- Upper body of a pool floor robot; carries the pump and opens for emptying.
- Datum: floor under the centre; x across, y along, z up (mm).
- Lower body: joint at z 75 at both ends, arching to z 163 at the sides.
- Hinge: 3 mm pins at y 205, z 74; ears 18.6 apart, centred on x ±78.
- Pump: 54 mm tube along y at z 191, held by screws at x ±35, y ±34.5, z 213.
- Outlet liners: 97 x 99 seen from above, centred at y ±136.5.
- Handles: 64 x 40 feet at x ±48.5, y ±63, z 212.6; an M4 screw with a 9 mm washer pulls 160 N at each.
- Oval release button, 40 x 44, at z 110 in front.
- Dirt basket's lid: top at z 125, with a solid frame at x ±108, y ±92; it mustn't lift.
- Wheels start at x ±134.
- Two stays stop it when 50° open: screws at x ±69 and ±87, y 150.2, z 149.
- Button's bracket: screws at x ±40, y -181, z 122.
- Foam blocks, 60 x 160 x 20: centred on x ±76, underside at z 164, held by posts at y ±45.
- Cord: leaves the pump by an 18 mm turret in the centre, top at z 232; its cover plate, screwed on from inside at x ±11, y ±11, takes a pull of 150 N.
- Badge, 45 x 13, at x 92, z 90 in front.
- Sun, chlorine; 20,000 a year.

ASA keeps its colour and toughness in the sun, and one injection moulding takes in all the mountings. The wall is 3 mm. Under a handle's washer the 160 N shears 160 / (π x 9 x 3) = 1.9 MPa. Bending asks more of the flat seat. Taken as a disc 40 mm across and held at its rim, it carries 160 x 1.35 / (8π) x (2 ln(20 / 4.5) - 1 + (4.5 / 20)²) = 17.5 N mm per mm under the washer, and the screw's hole doubles that at its edge: 6 x 35 / 3² = 23 MPa. ASA yields at some 45 MPa, so the wall holds.

The body is 260 mm wide at the joint, so it clears the wheels by about 4 mm a side. The crown rises to 238 mm over the pump. Inside it, two curved saddles sit on the pump's tube, next to the bosses for its screws.

Four cross-shaped posts end 0.5 mm above the basket's lid and keep it down without a fastener. The handles get flat seats sunk into the curved skin. Most bosses and ribs point straight down and leave with the core; only the button's hole, the badge's recess and the hinge barrels need slides.

The model, in build123d:

```python
"""Shell."""

import functools
import math
from build123d import *

CUT = Mode.SUBTRACT
UP, DOWN, SIDES = (0, 0, 1), (0, 0, -1), (-1, 1)
DRAFT = 1  # degrees, on moulded walls
FINE_DRAFT = 0.6  # on ribs, bosses and bores
SCREW_D, PILOT_D, CLEAR_D, BOSS_D = 2.9, 2.3, 3.3, 6.2  # thread-forming screws ST 2.9
PIN_D = 3
PIN_FREE = 3.25
WALL, HALF_W, POLE_Z, ROW_STEP = 3, 130, 50, 15
SKIN = [  # radius in the middle, radius at the side, height of the spine, its half width, radius of the shoulder
    (165, 132, 23, 62, 20),
    (168, 138, 26, 63, 19),
    (177, 153, 26, 64, 19),
    (189, 174, 15, 64, 20),
    (199, 192, 8, 64, 16),
    (202, 199, 5, 59, 12),
    (202, 197, 3, 48, 9),
]
SPINE_STEP, SPINE_EDGE = 2.5, 10
RIB_X, RIB_HALF, RIB_H, RIB_END, RIB_SWEEP = 87, 16, 4.5, 72, 10  # the long rib on each flank ends at RIB_END degrees
SEAM_Z, SEAM_TOP, SEAM_END, SEAM_GAP = 75, 163, 184, 0.8  # level at the ends, an arch along the sides
SEAM_R = (SEAM_END**2 + (SEAM_TOP - SEAM_Z) ** 2) / (2 * (SEAM_TOP - SEAM_Z))
SEAM_DEEP = 1.3
LIP_HALF, LIP_Z = 44, 63
OVAL_Y = 136.5
OVAL_L = 49.5
OVAL_W = 48.5
BUTTON_Z, BUTTON_W, BUTTON_H = 110, 20, 22
BADGE_X = 92
BADGE_Z = 90
BADGE_L = 45
BADGE_H = 13
PLATE_SCREW_AT = 11
PLATE_BOSS_Z = 228
HINGE_X = 78
HINGE_Y = 205
HINGE_Z = 74
KNUCKLE_R = 4
KNUCKLE_W = 18
KNUCKLE_TOP = 79
KEEP_X, KEEP_Y, KEEP_HALF, KEEP_PLAY = 108, 92, 5, 0.5  # four posts hold basket and lid down, and keep the shell open if they aren't home
SHELL_OPEN = 50
STAY_R = 55
STAY_ANGLE = 45
STAY_TOP = 149
STAY_SCREW_X = 9
FOAM_X = 76
FOAM_Z = 164
FOAM_T = 20
FOAM_POST_Y = 45
FOOT_X, FOOT_Y, FOOT_Z, HANDLE_LEAN, FOOT_TILT = 48.5, 63, 212.6, 39, 7.5
FOOT_L = 32
FOOT_R = 20
NOSE_Y = 200
BASKET_Z1 = 122
LID_T = 3
PUMP_Z = 191
POD_R = 27
TURRET_R = 9
TURRET_BORE = 6.9
TURRET_TOP = 232
STRAP_X = 35
STRAP_Y = 34.5
STRAP_Z = 213
BRACKET_X = 40
BRACKET_Y = -181
BRACKET_Z = 122


def sin(degrees):
    return math.sin(math.radians(degrees))


def cos(degrees):
    return math.cos(math.radians(degrees))


def tan(degrees):
    return math.tan(math.radians(degrees))


def ease(t):
    t = min(max(t, 0), 1)
    return t * t * (3 - 2 * t)


def outline(points, plane=Plane.XZ):
    """A flat face through points of a plane; for a revolve they are (radius, z)."""
    return Face(Wire.make_polygon([plane.from_local_coords(p) for p in points]))


def post(at, way, d, length, draft=FINE_DRAFT):
    """A boss or core pin that is d across at its foot and narrows along way."""
    plane = Plane(at, z_dir=way)
    return Solid.make_cone(d / 2, d / 2 - length * tan(draft), length, plane) if draft else Solid.make_cylinder(d / 2, length, plane)


def rounded_wire(x, y, half_x, half_y, z, r):
    wire = Wire.make_polygon([(x + a * half_x, y + b * half_y, z) for a, b in ((-1, -1), (1, -1), (1, 1), (-1, 1))])
    return wire.fillet_2d(r, wire.vertices()) if r else wire


def pad(x, y, half_x, half_y, z0, z1, r=0, draft=FINE_DRAFT):
    """A block with round corners that has its size at z0 and narrows toward z1."""
    less = abs(z1 - z0) * tan(draft)
    return Solid.make_loft([rounded_wire(x, y, half_x, half_y, z0, r), rounded_wire(x, y, half_x - less, half_y - less, z1, r and r - less)], ruled=True)


def across(points, x0, x1):
    """An outline of (y, z) points, drawn out from x0 to x1."""
    return Solid.extrude(outline(points, Plane.YZ.offset(x0)), (x1 - x0, 0, 0))


def fin(points, x, half, z0):
    """A rib with an outline of (y, z) points about x, drafted from z0 upward."""
    return across(points, x - half - 1, x + half + 1) & pad(x, 0, half, 250, z0, z0 + 50)


def pin_hole(x0, x1, y, z, d):
    return post((min(x0, x1), y, z), (1, 0, 0), d, abs(x1 - x0), 0)


def pilot(at, way, depth):
    """A cored hole for a thread-forming screw, with its lead-in."""
    return post(at, way, PILOT_D + 0.1, depth).fuse(post(at, way, SCREW_D + 0.3, 0.5, 45))


def skin_row(angle):
    """The row of SKIN at any angle, on a smooth curve through the listed ones."""
    rows = [SKIN[1], *SKIN, [2 * b - a for a, b in zip(*SKIN[-2:])]]
    k = min(int(abs(angle) / ROW_STEP), len(SKIN) - 2)
    t = abs(angle) / ROW_STEP - k
    return [b + t * (c - a + t * (2 * a - 5 * b + 4 * c - d + t * (3 * (b - c) + d - a))) / 2 for a, b, c, d in zip(*rows[k:k + 4])]


def skin_radius(x, angle):
    """Distance of the shell's top from the pole: the crowned flank, the spine and the rib."""
    middle, side, spine, half, _ = skin_row(angle)
    x, full = abs(x), 1 - (1 - min(max((RIB_END - abs(angle)) / 18, 0), 1)) ** 2
    flank = middle - (middle - side) * (x / HALF_W) ** 2
    spine = SPINE_STEP * ease((half - x) / SPINE_EDGE + 0.5) + (spine - SPINE_STEP) * max(1 - (x / half) ** 2, 0) ** 1.5
    off = (x - RIB_X + RIB_SWEEP * (angle / RIB_END) ** 4) / (RIB_HALF * (0.6 + 0.4 * full))
    return flank + spine + RIB_H * full * max(1 - off * off, 0) ** 2


def nose_y(x, z):
    """y of the shell's front at x and z."""
    y = NOSE_Y
    for _ in range(20):
        y = math.sqrt(skin_radius(x, math.degrees(math.atan2(y, z - POLE_Z))) ** 2 - (z - POLE_Z) ** 2)
    return -y


def skin_section(angle, depth):
    """The shell's section at an angle from the crown, depth under its outside."""
    shoulder = skin_row(angle)[4]
    flat, points = HALF_W - shoulder, []
    for k in range(29):
        points.append((flat * k / 28, skin_radius(flat * k / 28, angle)))
    for turn in (15, 30, 45, 60, 75, 90):
        x = flat + shoulder * sin(turn)
        points.append((x, skin_radius(x, angle) - shoulder * (1 - cos(turn))))
    points += [(HALF_W, points[-1][1] - drop) for drop in (4, 9, 16, 26, 40)]
    points = [(-x, r) for x, r in points[:0:-1]] + points

    def place(x, r):
        y, z = r * sin(angle), POLE_Z + r * cos(angle)
        over_seam = z - SEAM_TOP + SEAM_R - math.sqrt(SEAM_R**2 - y * y)
        return Vector(x * (1 - over_seam * tan(1.5) / HALF_W), y, z)

    under = []
    for k, (x, r) in enumerate(points):
        (x0, r0), (x1, r1) = points[max(k - 1, 0)], points[min(k + 1, len(points) - 1)]
        step = math.hypot(x1 - x0, r1 - r0)
        under.append(place(x + depth * (r1 - r0) / step, r - depth * (x1 - x0) / step))
    steps = [14, 10, 7, 5, 4] + [4] * 68 + [4, 5, 7, 10, 14]
    top = Edge.make_spline(under, parameters=[sum(steps[:k]) for k in range(len(under))])
    a, b = (Vector(p.X, (20 - depth) * sin(angle), POLE_Z + (20 - depth) * cos(angle)) for p in (under[-1], under[0]))
    return Wire([top, Edge.make_line(under[-1], a), Edge.make_line(a, b), Edge.make_line(b, under[0])])


@functools.cache
def dome(depth):
    """The solid under the shell's skin, depth inside it."""
    return Solid.make_loft([skin_section(angle, depth) for angle in range(-88, 89, 4)])


def under_seam(lift, half=260):
    """All that lies under the seam between shell and chassis, raised by lift."""
    z, x = SEAM_Z + lift, -half
    arch = Edge.make_three_point_arc((x, -SEAM_END, z), (x, 0, SEAM_TOP + lift), (x, SEAM_END, z))
    rest = Wire.make_polygon([(x, SEAM_END, z), (x, 300, z), (x, 300, -60), (x, -300, -60), (x, -300, z), (x, -SEAM_END, z)], close=False)
    lip_r = (LIP_HALF**2 + (SEAM_Z - LIP_Z) ** 2) / (2 * (SEAM_Z - LIP_Z))
    lip = post((0, -310, LIP_Z + lip_r), (0, 1, 0), 2 * (lip_r - lift), 122, 0)
    return Solid.extrude(Face(Wire([arch, *rest.edges()])), (2 * half, 0, 0)).cut(lip)


def oval(end, less=0):
    """The upright opening for the outlet at one end."""
    full = lambda v, a: math.copysign(abs(v) ** (2 / (2.5 if a > 180 else 2.1)), v)  # fuller toward the crown
    points = [((OVAL_W - less) * full(cos(a), a), end * (OVAL_Y + (OVAL_L - less) * full(sin(a), a)), 125) for a in range(10, 360, 20)]
    return Solid.extrude(Face(Wire([Edge.make_spline(points, periodic=True)])), (0, 0, 130))


def button_oval(more=0, drop=0):
    plane = Plane((0, -215, BUTTON_Z - drop), x_dir=(0, 0, 1), z_dir=(0, 1, 0))
    return Solid.extrude(Face(Wire([Edge.make_ellipse(BUTTON_H + more + drop, BUTTON_W + more, plane)])), (0, 35, 0))


def foot_place(end):
    """Where a foot lies in its handle: x along the foot, y away from the shell."""
    return Pos(end * FOOT_Y, 0) * Rot(0, 0, -end * FOOT_TILT)


def handle_place(side):
    return Plane((side * FOOT_X, 0, FOOT_Z), x_dir=(0, 1, 0), z_dir=(cos(HANDLE_LEAN), 0, -side * sin(HANDLE_LEAN))).location


def foot_seat(side, end):
    """The flat on the shell under a handle's foot, z out of the shell."""
    return Plane(handle_place(side) * foot_place(end) * Rot(-90, 0, 0))


def over_seat(seat, depth, more):
    """The upright room over a foot's seat, which is a little wider downhill."""
    downhill = seat.y_dir * math.copysign(0.9, -seat.y_dir.Z)
    rim = Edge.make_ellipse(FOOT_L + more, FOOT_R + more + 0.9, seat).translate(downhill - Vector(0, 0, depth / seat.z_dir.Z))
    return Solid.extrude(Face(Wire([rim])), (0, 0, 25))


def badge_plane():
    at = lambda dx, dz: Vector(BADGE_X + dx, nose_y(BADGE_X + dx, BADGE_Z + dz), BADGE_Z + dz)
    along = at(20, 0) - at(-20, 0)
    return Plane(at(0, 0), x_dir=along, z_dir=along.cross(at(0, 6) - at(0, -6))).offset(-1.2)


def stay_pin_at(turn):
    """(y, z) of a stay's pin as the shell meets it when opened by turn."""
    return HINGE_Y - STAY_R * cos(STAY_ANGLE - turn), HINGE_Z + STAY_R * sin(STAY_ANGLE - turn)


SEATS = [foot_seat(side, end) for side in SIDES for end in SIDES]
STRAP_SCREWS = [(side * STRAP_X, end * STRAP_Y) for end in SIDES for side in SIDES]
PLATE_SCREWS = [(side * PLATE_SCREW_AT, end * PLATE_SCREW_AT) for end in SIDES for side in SIDES]
STAY_Y, STAY_Z = stay_pin_at(SHELL_OPEN)
STAY_SCREWS = [(side * HINGE_X + way * STAY_SCREW_X, STAY_Y) for side in SIDES for way in SIDES]
FOAM_POSTS = [(side * FOAM_X, end * FOAM_POST_Y) for side in SIDES for end in SIDES]
KEEP_POSTS = [(side * KEEP_X, end * KEEP_Y) for side in SIDES for end in SIDES]


@functools.cache
def make_shell():
    with BuildPart() as inside:  # bosses, saddles and pads under the skin
        for x, y in STRAP_SCREWS:
            add(post((x, y, STRAP_Z), UP, BOSS_D, 30, -FINE_DRAFT))
        for end in SIDES:
            saddle = pad(0, end * STRAP_Y, STRAP_X - 1, 0.7, STRAP_Z + 0.5, 245, draft=-FINE_DRAFT)
            add(saddle.cut(post((0, -60, PUMP_Z), (0, 1, 0), 2 * POD_R, 120, 0)))
        add(post((0, 0, TURRET_TOP - 6), UP, 2 * TURRET_R + 4, 20, -DRAFT).cut(post((0, 0, TURRET_TOP - 6), UP, 2 * TURRET_R + 0.8, 20)))
        add([post((x, y, PLATE_BOSS_Z - 2.5), UP, BOSS_D + 4.4, 15, -DRAFT) for x, y in PLATE_SCREWS])
        for side in SIDES:
            add(post((side * BRACKET_X, BRACKET_Y, BRACKET_Z), UP, BOSS_D, 40, -FINE_DRAFT))
            add(pad(side * BRACKET_X, BRACKET_Y - 9, 0.8, 7, BRACKET_Z + 1, 160, draft=-FINE_DRAFT))
            add(pad(side * HINGE_X, STAY_Y, STAY_SCREW_X, 0.8, STAY_TOP + 0.5, 180, draft=-FINE_DRAFT))
        for x, y in STAY_SCREWS:
            add([post((x, y, STAY_TOP), UP, BOSS_D + 0.6, 30, -FINE_DRAFT), pad(x, y, 0.8, 20, STAY_TOP + 0.5, 190, draft=-FINE_DRAFT)])
        for x, y in FOAM_POSTS:  # a cross with a shoulder over the foam and a peg under it
            add([pad(x, y, a, b, z, 210, draft=-FINE_DRAFT) for a, b, z in ((3.1, 0.6, FOAM_Z), (0.6, 3.1, FOAM_Z), (0.85, 12, FOAM_Z + FOAM_T))])
            add(post((x, y, FOAM_Z - 3), UP, PIN_D, 48, -FINE_DRAFT))
        add([over_seat(seat, WALL, 2.8) for seat in SEATS])
    with BuildPart() as knuckle:  # a barrel on three gussets
        x = HINGE_X - KNUCKLE_W / 2
        with BuildSketch(Plane.YZ.offset(x)):
            Polygon((NOSE_Y - 3, KNUCKLE_TOP), (NOSE_Y - 2.5, SEAM_Z + 1), (HINGE_Y - 2.5, SEAM_Z + 1), (HINGE_Y, HINGE_Z), (HINGE_Y + 3.4, HINGE_Z + 1), (HINGE_Y + 2.4, KNUCKLE_TOP), align=None)
        extrude(amount=KNUCKLE_W, taper=FINE_DRAFT)
        add(post((x, HINGE_Y, HINGE_Z), (1, 0, 0), 2 * KNUCKLE_R, KNUCKLE_W))
        gusset = [(NOSE_Y - 8, KNUCKLE_TOP + 24), (NOSE_Y - 2.8, KNUCKLE_TOP - 0.6), (HINGE_Y + 2.2, KNUCKLE_TOP - 0.6)]
        add([fin(gusset, HINGE_X + k * (KNUCKLE_W / 2 - 2.2), 2.1, KNUCKLE_TOP - 1) for k in (-1, 0, 1)])
        add(pin_hole(0, HALF_W, HINGE_Y, HINGE_Z, PIN_FREE), mode=CUT)
    with BuildPart() as shell:
        add([dome(0).cut(under_seam(0)), dome(SEAM_DEEP).cut(under_seam(-SEAM_GAP))])
        add(dome(WALL).cut(*inside.part.solids()), mode=CUT)
        for x, y in KEEP_POSTS:  # crosses
            along, athwart = (pad(x, y, a, b, BASKET_Z1 + LID_T + KEEP_PLAY, 200, draft=-FINE_DRAFT) for a, b in ((0.5, KEEP_HALF), (KEEP_HALF, 0.5)))
            add(along.fuse(athwart) & dome(SEAM_DEEP))
        add([oval(-1), oval(1), button_oval(0.4, 0.5), *(over_seat(seat, 0, 0.4) for seat in SEATS)], mode=CUT)
        holes = [post((0, 0, TURRET_TOP), UP, 2 * TURRET_BORE + 1.2, 15, 0)]
        holes += [post(seat.offset(-WALL / 2).origin - Vector(0, 0, 6), UP, 5.6, 12, 0) for seat in SEATS]
        holes += [pilot((x, y, z), UP, depth) for screws, z, depth in ((STRAP_SCREWS, STRAP_Z, 9), (STAY_SCREWS, STAY_TOP, 15)) for x, y in screws]
        holes += [pilot((side * BRACKET_X, BRACKET_Y, BRACKET_Z), UP, 14) for side in SIDES]
        for x, y in PLATE_SCREWS:
            holes += [post((x, y, PLATE_BOSS_Z), UP, BOSS_D + 0.5, 15, -DRAFT), post((x, y, PLATE_BOSS_Z), DOWN, CLEAR_D, 3, 0)]
        add(holes, mode=CUT)
        with BuildSketch(badge_plane()):
            SlotOverall(BADGE_L + 0.3, BADGE_H + 0.3)
        extrude(amount=4, dir=(0, -1, 0), mode=CUT)
        add([knuckle.part, knuckle.part.mirror(Plane.YZ)])
    return shell.part


result = make_shell()
```
